- Carries four radio units, 0.44 kg in all, inside a dry hull.
- Datum: front edge, on the centreline.
- It stands on eight M3 posts, and eight taller ones screw in from above through the same holes: 12, 127, 242 and 357 mm back, 46 mm to either side.
- The units lie on the centreline, each held by an M3 × 5 screw through a 2 mm ear at both ends: 9 and 47, 60 and 164, 178 and 304, 325 and 359 mm back.
- There is 6 mm free below, where leads pass, except over four M4 screw tips that end 1 mm under the tray: 19 and 348 mm back, 9.5 mm to either side. The next deck's underside is 22 mm above this one's top. The tallest unit is 18 mm high.
- Ballast bottles leave 109 mm of width near the aft end.
- Only handling shocks load it. 40 a year.

With 0.44 kg on eight posts, strength hardly matters; the screws set the thickness. Three millimetres of 5052 gives six turns of M3, and an M3 × 5 screw through a 2 mm ear ends flush underneath, clear of the leads. Nuts would stick out there.

The plate is 370 × 104 mm. That leaves 6 mm from the post centres to the sides and at least 2 mm to the bottles. The post holes are 3.4 mm, so the studs drop through.

Under the two largest units are windows of 88 × 52 mm with 8 mm corners. They take out about 73 g and leave 8 mm or more to the centres of the ear screws. The laser cuts the flat blank, and a jig places the drilled and tapped holes; nothing is bent.

The model, in CadQuery:

```python
"""Lower tray."""

import cadquery as cq

SIDES = (-1, 1)

TRAY_T = 3
TRAY_X = 1048
TRAY_L = 370
TRAY_W = 104
TRAY_POSTS = [(x, s * 46) for x in (1060, 1175, 1290, 1405) for s in SIDES]
EAR = 4
GPS, GPS_AT = (30, 60, 10), (1076, 0)
RADIO, RADIO_AT = (96, 61, 11), (1160, 0)
SATELLITE, SATELLITE_AT = (118, 68, 18), (1289, 0)
SWITCH, SWITCH_AT = (26, 56, 10), (1390, 0)


def ears(size, middle=(0, 0)):
    return [(middle[0] + s * (size[0] / 2 + EAR), middle[1]) for s in SIDES]


RADIOS = [(GPS, GPS_AT), (RADIO, RADIO_AT), (SATELLITE, SATELLITE_AT), (SWITCH, SWITCH_AT)]


def ears_of(modules):
    return [spot for module in modules for spot in ears(*module)]


def back_from(x0, spots):
    return [(x - x0, y) for x, y in spots]


windows = (
    cq.Workplane("XY")
    .pushPoints(back_from(TRAY_X, [RADIO_AT, SATELLITE_AT]))
    .rect(88, 52)
    .extrude(TRAY_T)
    .edges("|Z")
    .fillet(8)
)

tray = (
    cq.Workplane("XY")
    .box(TRAY_L, TRAY_W, TRAY_T, centered=(False, True, False))
    .edges("|Z")
    .fillet(4)
    .cut(windows)
    .faces(">Z")
    .workplane(origin=(0, 0, 0))
    .pushPoints(back_from(TRAY_X, TRAY_POSTS))
    .hole(2 * 1.7)
    .pushPoints(back_from(TRAY_X, ears_of(RADIOS)))
    .hole(3)
)

result = tray
```
